- Last pinion before the tool-turning reducer of a robot arm.
- z = 0 is the face of the inner ring of the shaft's front bearing. The shaft, Ø17 with a 5 mm key, ends at z = 19. Its seat is ground to Ø17.012, as for the bearing.
- The bearing's block reaches to z = 4, with a Ø30 hole round the shaft.
- Meshes with a wheel of 65 teeth, module 2, 20°, from z = 7 to 19, on a parallel axis 91 mm away.
- Free space beyond the block: Ø62, with a wall at z = 21.
- Torque 10 N m, 25 N m at peaks; 2,000 rpm; both directions; greased.
- Must not creep along the shaft.
- 1,000 a year.

Centre distance and module leave 91 − 65 = 26 teeth. The teeth are as wide as the wheel's, 12 mm, and start 3 mm clear of the bearing block.

With only 2 mm between the shaft's end and the wall there is no place for an end screw. The bore is therefore a press fit, and the key backs it up. A nose of Ø26, 7 mm long, reaches back through the Ø30 hole to the bearing's inner ring, so pressing the pinion home also sets its place. Over the keyway's corners, at a radius of √(10.8² + 2.5²) = 11.1 mm, the nose still has 13 − 11.1 = 1.9 mm of wall.

The peak puts 25 / 0.026 = 960 N on a tooth, roughly 115 MPa at its root. I use 16MnCr5, turned, broached, hobbed and case-hardened, with the bore ground afterwards for the fit.

The model, in FreeCAD:

```python
"""Head pinion; z = 0 is the rear face of its teeth, 7 mm in front of the bearing's inner ring."""

import math

import FreeCAD as App
import Part
from FreeCAD import Vector

LEAD_IN = 0.5
BEARING_FIT = 0.012
KEY = {17: (5, 3, 2.3), 22: (6, 3.5, 2.8), 29: (5, 2.5, 2.8), 32: (10, 5, 3.3), 44: (8, 3.1, 2.1)}  # shaft: width, depth in the shaft, depth in the hub; those of 29 and 44 suit a tube's wall


class Gear:
    def __init__(self, module, teeth, wide, bore):
        self.module = module
        self.teeth = teeth
        self.wide = wide
        self.bore = bore


HEAD_PINION = Gear(2, 26, 12, 17)
BACKLASH = 0.1


def spaced(count, first=0):
    return tuple(first + k * 360 / count for k in range(count))


def polar(r, angle, z=0):
    return Vector(r * math.cos(math.radians(angle)), r * math.sin(math.radians(angle)), z)


def turned(profile, seam=0):
    """Revolves a profile of (radius, place along the axis), drawn at the angle of the seam."""
    points = [polar(r, seam, z) for r, z in profile]
    face = Part.Face(Part.makePolygon(points + points[:1]))
    return face.revolve(Vector(0, 0, 0), Vector(0, 0, 1), 360)


def involute(pitch_r, half_thick, r):
    """Half the angle that a 20 degree tooth spans at radius r."""
    base = pitch_r * math.cos(math.radians(20))
    roll = [math.tan(a) - a for a in (math.acos(base / pitch_r), math.acos(min(base / r, 1)))]
    return half_thick / pitch_r + roll[0] - roll[1]


def tip_d(gear):
    return gear.module * (gear.teeth + 2)


def flank_edge(points):
    curve = Part.BSplineCurve()
    curve.approximate(Points=points, DegMin=1, DegMax=6, Tolerance=1e-3)
    return curve.toShape()


def spur_teeth(blank, gear, start, backlash=BACKLASH):
    """Turns the rim of a blank into the teeth of a spur gear or a spline; a tooth stands on +x."""
    pitch_r = gear.module * gear.teeth / 2
    root, over = pitch_r - 1.25 * gear.module, pitch_r + 1.2 * gear.module
    radii = [root + (over - root) * k / 6 for k in range(7)]
    angles = [math.degrees(involute(pitch_r, math.pi * gear.module / 4 - backlash / 2, r)) for r in radii]
    step, z = 360 / gear.teeth, start - 1

    # the gap between the tooth on +x and the next one
    flank = [polar(r, a, z) for r, a in zip(radii, angles)]
    other = [polar(r, step - a, z) for r, a in zip(radii, angles)]
    section = Part.Wire([
        Part.Arc(flank[0], polar(root, step / 2, z), other[0]).toShape(),
        flank_edge(other),
        Part.LineSegment(other[-1], flank[-1]).toShape(),
        flank_edge(flank),
    ])
    gap = Part.Face(section).extrude(Vector(0, 0, gear.wide + 2))
    return blank.cut([gap.rotated(Vector(0, 0, 0), Vector(0, 0, 1), angle) for angle in spaced(gear.teeth)])


def keyway_reach(bore):
    return bore / 2 + KEY[bore][2]


def keyway(bore, start, end):
    width = KEY[bore][0]
    return Part.makeBox(keyway_reach(bore), width, end - start, Vector(0, -width / 2, start))


TIGHT_BORE = HEAD_PINION.bore - 2 * BEARING_FIT  # it is pressed onto a bearing's seat


def toothed_rim(gear, start):
    r, end = tip_d(gear) / 2, start + gear.wide
    return [(r - LEAD_IN, start), (r, start + LEAD_IN), (r, end - LEAD_IN), (r - LEAD_IN, end)]


def mouth(d, z, way, edge=LEAD_IN):
    """The chamfered mouth of a bore at z, from the face inward; way is +1 if the bore runs toward +z."""
    return [(d / 2 + edge, z), (d / 2, z + way * edge)]


def nose(d, z, way, edge=LEAD_IN):
    """The chamfered end of a seat at z, from the face onward."""
    return [(d / 2 - edge, z), (d / 2, z + way * edge)]


HEAD_PINION_PROFILE = [*nose(26, -7, 1), (13, 0), *toothed_rim(HEAD_PINION, 0), *mouth(TIGHT_BORE, HEAD_PINION.wide, -1), *mouth(TIGHT_BORE, -7, 1)[::-1]]
profile = HEAD_PINION_PROFILE
gear = HEAD_PINION
start = 0

# the seam falls in a tooth gap and in the keyway
part = turned(profile, seam=180 / gear.teeth)
part = part.cut(keyway(gear.bore, min(p[1] for p in profile), max(p[1] for p in profile)))
part = spur_teeth(part, gear, start)

result = part
Part.show(result)
```
